A 25 mm frame tube hangs under a drone's hub in four clamps. The upper jaw exists; we want the lower one, which also holds down the spray tank. That is 400 a year.

Datum: the tube's axis, y outward across it, z up. The upper jaw ends 0.5 above the axis, is 10 mm thick and reaches out to y = 27. Two M5 x 40 screws come down through it at y = ±19, to z = -15. Should the other supports slacken, each clamp bears 560 N downward from the tube.

The tank's roof lies at z = -42.5, and may be 6 mm higher or lower. A thrust screw, M5 x 35 above a 6 mm pad, presses on it and is set from above, past the upper jaw. If the machine drops, it pushes up with 230 N. Rain and fertiliser get everywhere.

One flat outline, 10 mm thick like the upper jaw, does both jobs, so the hanger is milled from 6061-T6 plate and only drilled on edge. It is anodised against fertiliser.

The jaw is 54 mm wide and has a half-round seat for the tube. It stops 0.5 below the axis, so the two jaws grip before they meet. Below the seat 18 mm of metal remain; 560 N between screws 38 mm apart bends that with 10 MPa. The M5 threads are 17 deep for 14.5 mm of screw.

From the jaw a nose 16 high runs outward, with the M5 thread for the tank screw at y = 42. There a key comes down 15 mm clear of the upper jaw. The underside lies 12 above the roof: 6 for the pad, and 6 for the tank's error. The nose ends at y = 105.

The part in OpenSCAD (millimetres):

```openscad
// Tank hanger, drawn lying flat: x here is the brief's y (outward), y is its z (up), and z runs along the tube.

$fn = 96;

PITCH = 0.8;  // M5
FRAME_D = 25;
HOOP_Y = 230;
BRACKET_T = 10;
BRACKET_R = 5;
SPLIT = 0.5;
GRIP_SCREW = 19;
GRIP_W = 54;
GRIP_THREAD = 16;
HANGER_H = 30;
HANGER_END = 335;
HANGER_NOSE = 16;
TANK_SCREW_Y = 272;
eps = 0.01;

function unit(v) = v / norm(v);

// Arc of radius r that rounds corner p between its neighbours a and b.
function rounded_corner(a, p, b, r, steps = 24) =
    let (
        u = unit(a - p),
        v = unit(b - p),
        half = acos(u * v) / 2,
        centre = p + unit(u + v) * r / sin(half),
        from = p + u * r / tan(half) - centre,
        start = atan2(from[1], from[0]),
        sweep = sign(cross(p - a, b - p)) * (180 - 2 * half)
    )
    [for (i = [0 : steps])
        let (angle = start + sweep * i / steps)
        centre + r * [cos(angle), sin(angle)]];

// A blind thread down from the origin; its core is drilled three pitches deeper.
module tapped_hole(d, pitch, depth) {
    translate([0, 0, -depth])
        cylinder(d = d, h = depth + eps);
    translate([0, 0, -depth - 3 * pitch])
        cylinder(d = d - pitch, h = depth + 3 * pitch + eps);
}

// A flat bracket whose half seat for the frame's tube lies at its origin.
module bracket_outline(points, rounded) {
    n = len(points);
    difference() {
        polygon([
            for (k = [0 : n - 1])
                each len(search(k, rounded)) > 0
                    ? rounded_corner(points[(k + n - 1) % n], points[k], points[(k + 1) % n], BRACKET_R)
                    : [points[k]]
        ]);
        circle(d = FRAME_D);
    }
}

end = HANGER_END - HOOP_Y;
w = GRIP_W / 2;
low = -SPLIT - HANGER_H;
points = [
    [-w, low],
    [end, low],
    [end, low + HANGER_NOSE],
    [w + 6, low + HANGER_NOSE],
    [w, -SPLIT],
    [-w, -SPLIT]
];

difference() {
    linear_extrude(height = BRACKET_T, center = true)
        bracket_outline(points, [0, 1, 2, 3]);

    for (s = [1, -1])
        translate([s * GRIP_SCREW, -SPLIT, 0])
            rotate([-90, 0, 0])
                tapped_hole(5, PITCH, GRIP_THREAD + 1);

    translate([TANK_SCREW_Y - HOOP_Y, 0, 0])
        rotate([90, 0, 0])
            cylinder(d = 5, h = -low + eps);  // M5
}
```
